- Joins an ABS wheel to its steel drive shaft, under a robot that wipes windows; 100,000 a year.
- Datum: shaft's axis; z = 0 is the face that a washer, 9 mm across, presses on from below. An M3 screw in the shaft's end pulls it up.
- Shaft: 8 mm round, milled to a square of 6 mm across flats, from z = 0.4 to 10.1 mm.
- Ball bearing above: its inner ring, 8 to 10.6 mm across, starts at z = 9.8 mm and is the stop. Its outer ring must not be touched.
- A fixed hole of 13.6 mm surrounds the shaft from z = 8.6 to 9.8 mm.
- The wheel's middle is 24 mm across and reaches up to z = 6.4 mm.
- Torque 2.3 N m both ways; 53 N upward.
- Wet, with detergent. The joint to the wheel must never work loose.

ABS would creep under a clamped screw and wear on a 6 mm square, so the wheel needs a metal middle. Wet use calls for stainless steel. Sintering suits 100,000 a year: the press forms the square bore and the outline without any milling.

The wheel is moulded over the hub. A flange 20 mm across and 3 mm thick carries the torque, through twelve round notches in its edge. At a radius of about 9.3 mm, 2.3 N m is 247 N. Spread over twelve flanks of roughly 1.5 x 3 mm, that loads the plastic with about 5 MPa.

The boss is 12 mm across, which leaves 0.8 mm all round in the fixed hole. Its nose narrows to 10.4 mm, so it touches only the bearing's inner ring.

The hub is 9.8 mm long and its lower face stands 0.4 mm below the shaft's end. The washer therefore clamps the hub against the bearing, not against the shaft.

CAD program (OpenSCAD, mm):

```openscad
// Wheel hub. Its lower face, z = 0 in the brief, is at z = 8.4 here; up is the same.

$fn = 96;

HUB_LOW = 8.4;
HUB_BOSS_D = 12;
HUB_NOSE_D = 10.4;
// its flange carries 2.3 N m into the plastic at 5 MPa
STAR_D = 20;
STAR_LOW = 10.1;
STAR_T = 3;
STAR_TEETH = 12;
STAR_GAP = 3;
STAR_FILLET = 0.4;
BEARING_BORE = 8;
BEARING_ZS = [18.2, 32.7];
HUB_FLATS = 6;

top = BEARING_ZS[0];
boss = HUB_BOSS_D / 2;
eps = 0.01;

module star() {
    offset(r = STAR_FILLET) offset(delta = -STAR_FILLET)
        difference() {
            circle(d = STAR_D);
            for (i = [0 : STAR_TEETH - 1])
                rotate(i * 360 / STAR_TEETH)
                    translate([STAR_D / 2, 0])
                        circle(d = STAR_GAP);
        }
}

module bore() {
    intersection() {
        circle(r = BEARING_BORE / 2 + 0.05);
        square(HUB_FLATS + 0.06, center = true);
    }
}

difference() {
    union() {
        translate([0, 0, STAR_LOW])
            linear_extrude(STAR_T)
                star();
        rotate_extrude()
            polygon([
                [0, HUB_LOW],
                [boss, HUB_LOW],
                [boss, top - 0.5],
                [boss - 0.2, top - 0.5],
                [HUB_NOSE_D / 2, top],
                [0, top]
            ]);
    }
    translate([0, 0, HUB_LOW - eps])
        linear_extrude(top - HUB_LOW + 2 * eps)
            bore();
}
```
